Two outriggers steady a free-standing palletizing robot. They form one beam across the back of its welded base, and this part closes that beam's rear.

Heights are from the floor, widths from the machine's middle.

- The deck's underside is at 158 mm. The beam's end plates have their outer faces at ±785 mm, and the base's two sides meet this part at ±425 mm.
- A levelling foot stands behind each end at ±747 mm. Its 24 mm hexagon lies between 8 and 16 mm high and must be reached from the rear.
- A removable corner block, 90 × 76 mm, covers each rear corner from 3 mm up. Its four M8 screws pass through at ±713 and ±767 mm, 26 and 56 mm high, into threads behind.
- At worst one foot carries the whole machine with its carton, 3.7 kN.
- The lower edge must clear the floor.
- Yearly need: 12.

The part is a web 1,570 mm long that must carry a foot's load back to the base's sides. I cut it from 3 mm S235 by laser and weld it in; it needs no bends, since deck, ends and sides stiffen it.

It is 155 mm high and starts 3 mm above the floor. From foot to base side is 322 mm, so the moment is 3.7 × 322 = 1,190 N m. This web alone, with a modulus of 3 × 155² / 6 = 12,000 mm³, would see 99 MPa, and the rest of the beam shares the load.

A notch 70 mm wide and 14 mm high at each end lets a spanner reach the foot's hexagon once the corner block is off. The block's screws have 9 mm clearance holes, because their threads lie behind. Each end also has an 18 mm hole above the block.

CAD program (OpenSCAD, mm):

```openscad
// Beam back, drawn lying flat: x from the machine's middle, y up from the floor, z from the rear face inward.

$fn = 96;

CLEAR_8 = 9;
DECK_Z = 162;
DECK_T = 4;
PLATE = 3;
SKIRT_Z = 3;
UNDER_DECK = DECK_Z - DECK_T;
BEAM_HALF = 785;
SPANNER_W = 70;  // slots to the levelling feet, behind the corner blocks
SPANNER_H = 14;
EYE_X = 762;
EYE_Z = 102;
EYE_D = 18;
BLOCK_W = 90;
BLOCK_H = 76;
BLOCK_SCREWS = [54, 30];

module rounded_rectangle(size, r) {
    offset(r = r)
        square([size[0] - 2 * r, size[1] - 2 * r], center = true);
}

module skirt(left, right, bottom = SKIRT_Z) {
    translate([left, bottom])
        square([right - left, UNDER_DECK - bottom]);
}

module block_screws() {
    for (x = [-1, 1], y = [-1, 1])
        translate([x * BLOCK_SCREWS[0] / 2, y * BLOCK_SCREWS[1] / 2])
            circle(d = CLEAR_8);
}

// Behind each corner block: the holes for its screws, and the slot through which a spanner sets the foot.
module block_seats(half) {
    for (s = [-1, 1])
        translate([s * (half - BLOCK_W / 2), SKIRT_Z]) {
            translate([0, BLOCK_H / 2])
                block_screws();
            rounded_rectangle([SPANNER_W, 2 * SPANNER_H], 2);
        }
}

module beam_back_blank() {
    difference() {
        skirt(-BEAM_HALF, BEAM_HALF);
        for (x = [-EYE_X, EYE_X])
            translate([x, EYE_Z])
                circle(d = EYE_D);
        block_seats(BEAM_HALF);
    }
}

linear_extrude(height = PLATE)
    beam_back_blank();
```
